- Job: carries a 13 kg bench instrument, and places its two columns, two table walls and drive mount.
- Datum: midpoint between the columns, on the upper face; x right, y rear.
- Columns: feet 38.1 × 76.2 mm at x ±107.95, y 0. Each has two upright M8 threads at y ±19.05, and 3 mm dowel holes at (+14, +33) and (−14, −33) from its middle.
- Walls: 6.35 mm thick at x ±85.5, from y −76 to 121. M3 threads at y −63.5, 25.4 and 114.3; dowels at y −34.6 and 85.4.
- Drive mount: M3 threads at x ±60, y 11 and 44; dowels at (±72, 27). Three M3 screws enter it from below, on a 26 mm circle round (0, 11), at 30°, 150° and 270° from the x axis, and must stay reachable.
- Feet: four rubber feet, 20 mm across, 5 mm high, 16.8 mm at the floor.
- Earth: through its screws, the plate joins walls and drive mount into one conductor.
- Load: 38 N sideways, 448 mm above the bench, must not tip it.
- Bench space: 360 × 320 mm.
- 20 a year.

Everything above takes its position from this plate, so all dowel holes belong in one piece of metal. I mill it from 6061 plate, 279.4 mm square, and anodise it black. The screw seats are masked and stay bare: anodising insulates, and the drive is earthed through this plate.

The M8 heads set the thickness. They are 8 mm high, and I sink them 8.5 mm so that nothing stands out below. In 12.7 mm plate that leaves 4.2 mm under each head; 9.5 mm plate would leave 1 mm.

All screws enter from below in counterbores. The ten dowel holes are reamed 4.5 mm deep from above, a press fit, so the pins stay here when a column or wall comes off. Three 7.5 mm holes under the drive let its screws out without removing the mount.

The feet stand as far out as the plate sensibly allows, at x ±127.7, glued into pockets 2 mm deep. Their outer edges are then 136 mm from the middle, and the stand tips at 13 × 9.81 × 136/448 = 39 N. That is only just enough.

The part in CadQuery (millimetres):

```python
"""Base plate. z = 0 is its underside; the datum on the upper face lies at z = 12.7. x and y count from the datum."""

import math
import cadquery as cq

CLEAR = {2: 2.4, 2.5: 2.9, 3: 3.4, 4: 4.5, 5: 5.5, 6: 6.6, 8: 9}
COUNTERBORE = {2: (4.3, 2.3), 3: (6.2, 3.5), 4: (7.8, 4.5), 8: (14.5, 8.5)}  # diameter, depth
LEAD_IN = 0.4  # chamfer at the dowel holes
DOWEL_IN = 4.5
DOWEL_PRESS = 2.98
QUARTER = 6.35
HALF = 12.7
AXIS_Y = 11  # lens, well, indenter and voice coil share this upright axis, behind the columns' middle
FOOT_D = 20
FOOT_RECESS = 2
FOOT_INSET = (12, 25)
BASE_W, BASE_FRONT, BASE_REAR = 279.4, -152.4, 127
SPARE_HOLE, SPARE_Y = 7.9, -101.6  # two plain holes, left empty
COLUMN_W = 38.1
COLUMN_GAP = 177.8
COLUMN_X = (COLUMN_GAP + COLUMN_W) / 2
COLUMN_CORES = [(0, -COLUMN_W / 2), (0, COLUMN_W / 2)]
COLUMN_DOWELS = [(14, 33), (-14, -33)]  # in two solid corners: they place and clock a column, which stands upright on its milled foot
TABLE_W = 177.4
TABLE_FRONT = -76.2
TABLE_Y = (BASE_REAR + TABLE_FRONT) / 2
WALL_X = (TABLE_W - QUARTER) / 2
WALL_SCREWS = (-88.9, 0, 88.9)
FOOT_DOWELS = (-60, 60)
MOUNT_SCREWS = [(x, y) for x in (-60, 60) for y in (0, 33)]
MOUNT_DOWELS = [(-72, 16), (72, 16)]
COIL_PCD = 26
SIDES = (-1, 1)


def circle_of(diameter, count, start=0, centre=(0, 0)):
    turns = [math.radians(start + 360 * k / count) for k in range(count)]
    return [(centre[0] + diameter / 2 * math.cos(t), centre[1] + diameter / 2 * math.sin(t)) for t in turns]


def bore(body, points, d, depth):
    """Round holes that go up from the underside."""
    return body.pushPoints(points).circle(d / 2).cutBlind(depth)


def counterbored(body, points, m, depth):
    return bore(bore(body, points, CLEAR[m], depth), points, *COUNTERBORE[m])


def reamer_pilot(d):
    """The stock drill that goes before a reamer."""
    return round(20 * (d - 0.2)) / 20


def reamed(d, depth):
    """A blind reamed hole, with its pilot a little deeper."""
    pilot = reamer_pilot(d)
    pilot_depth = depth + 0.6
    return (
        cq.Workplane("XZ")
        .polyline([
            (0, 0),
            (d / 2 + LEAD_IN, 0),
            (d / 2, -LEAD_IN),
            (d / 2, -depth),
            (pilot / 2, -depth),
            (pilot / 2, -pilot_depth),
            (0, -pilot_depth - 0.3 * pilot),
        ])
        .close()
        .revolve(360, (0, 0, 0), (0, 1, 0))
    )


def both(points):
    return [(s * x, y) for s in SIDES for x, y in points]


COLUMN_SCREWS = [(s * COLUMN_X, y) for s in SIDES for _, y in COLUMN_CORES]
TABLE_SCREWS = [(s * WALL_X, TABLE_Y + y) for s in SIDES for y in WALL_SCREWS]
BASE_SCREWS = TABLE_SCREWS + [(x, AXIS_Y + y) for x, y in MOUNT_SCREWS]
BASE_DOWELS = ([(s * WALL_X, TABLE_Y + y) for s in SIDES for y in FOOT_DOWELS] + [(x, AXIS_Y + y) for x, y in MOUNT_DOWELS]
               + [(s * COLUMN_X + x, y) for s in SIDES for x, y in COLUMN_DOWELS])
FEET = [(s * (BASE_W / 2 - FOOT_INSET[0]), y) for s in SIDES for y in (BASE_FRONT + FOOT_INSET[1], BASE_REAR - FOOT_INSET[1])]
COIL_SCREWS = circle_of(COIL_PCD, 3, 30, (0, AXIS_Y))

plate = (
    cq.Workplane("XY")
    .moveTo(0, (BASE_FRONT + BASE_REAR) / 2)
    .rect(BASE_W, BASE_REAR - BASE_FRONT)
    .extrude(HALF)
)
plate = bore(plate, both([(WALL_X, SPARE_Y)]), SPARE_HOLE, HALF)

dowel_hole = reamed(DOWEL_PRESS, DOWEL_IN).val()
dowel_holes = (
    cq.Workplane("XY", origin=(0, 0, HALF))
    .pushPoints(BASE_DOWELS)
    .eachpoint(lambda loc: dowel_hole.moved(loc), useLocalCoordinates=True)
)
plate = plate.cut(dowel_holes)

plate = counterbored(plate, COLUMN_SCREWS, 8, HALF)
plate = counterbored(plate, BASE_SCREWS, 3, HALF)
plate = bore(plate, COIL_SCREWS, 7.5, HALF)  # the voice coil's screws come out through these
plate = bore(plate, FEET, FOOT_D + 1, FOOT_RECESS)

result = plate
```
